Eighty identical sheets form the 40 mm long core of a servo motor's rotor, which makes 120,000 sheets a year.

On the inside, the core slides onto a 13.03 mm shaft seat. The seat has a keyway 3 mm wide, with its flat floor 5.3 mm from the axis. On the outside, the core carries twelve glued arc magnets in two rows of six, each row 20 mm long. The magnets have a 10.2 mm inner radius, are 2 mm thick and span 50°.

To smooth the torque, the rear row must stand turned by 10° against the front row. We want one sheet for both rows. The magnets must find their places without a jig, and a band is wound tightly over them later, so nothing may stand above them. Torque peaks at 1.6 N m, at up to 6,000 rpm.

One die can serve both rows if the sheet is not symmetrical about its key. I set the magnet places 5° off the key; turned over, the same sheet puts them 5° off the other way. Forty sheets each way give the 10°.

The outline is 20.4 mm across, to suit the magnets' inner radius. Six ribs stand between the magnet places. The gap there is 10° at 10.2 mm radius, or 1.78 mm, and a rib is 1.6 mm wide, so the magnets drop in with little play. The ribs are 0.8 mm high, well below the 2 mm magnets and clear of the band.

The bore is 13.1 mm, free enough to slide and to take adhesive. A key 2.9 mm wide is part of the sheet, so no loose key is needed. The sheets are stamped from 0.5 mm electrical steel, which carries the flux from pole to pole in the 3.6 mm between bore and magnets.

The model, in CadQuery:

```python
"""Rotor lamination. The ribs stand off the key, so that the rear row, turned over, is skewed against the front one."""

import math
import cadquery as cq

SLOTS = 9
POLES = 6
SHEET_T = 0.5
SEAT_D = 13
CORE_PLAY = 0.1
KEY_W, KEY_DEEP, KEY_PLAY = 3, 1.2, 0.1
CORE_D = 20.4
RIB_W, RIB_H, ROW_SKEW = 1.6, 0.8, 90 / math.lcm(SLOTS, POLES)

ribs = (
    cq.Workplane("XY")
    .polarArray(CORE_D / 2, ROW_SKEW + 180 / POLES, 360, POLES)
    .rect(2 * RIB_H, RIB_W)
    .extrude(SHEET_T)
    .edges("|Z")
    .fillet(SHEET_T / 2)
)

key = (
    cq.Workplane("XY")
    .center(SEAT_D / 2 - KEY_DEEP + KEY_PLAY, 0)
    .rect(2 * KEY_DEEP, KEY_W - KEY_PLAY, centered=(False, True))
    .extrude(SHEET_T)
    .edges("|Z")
    .fillet(SHEET_T / 2)
)

sheet = (
    cq.Workplane("XY")
    .circle(CORE_D / 2)
    .circle((SEAT_D + CORE_PLAY) / 2)
    .extrude(SHEET_T)
    .union(ribs)
    .union(key)
)

result = sheet
```
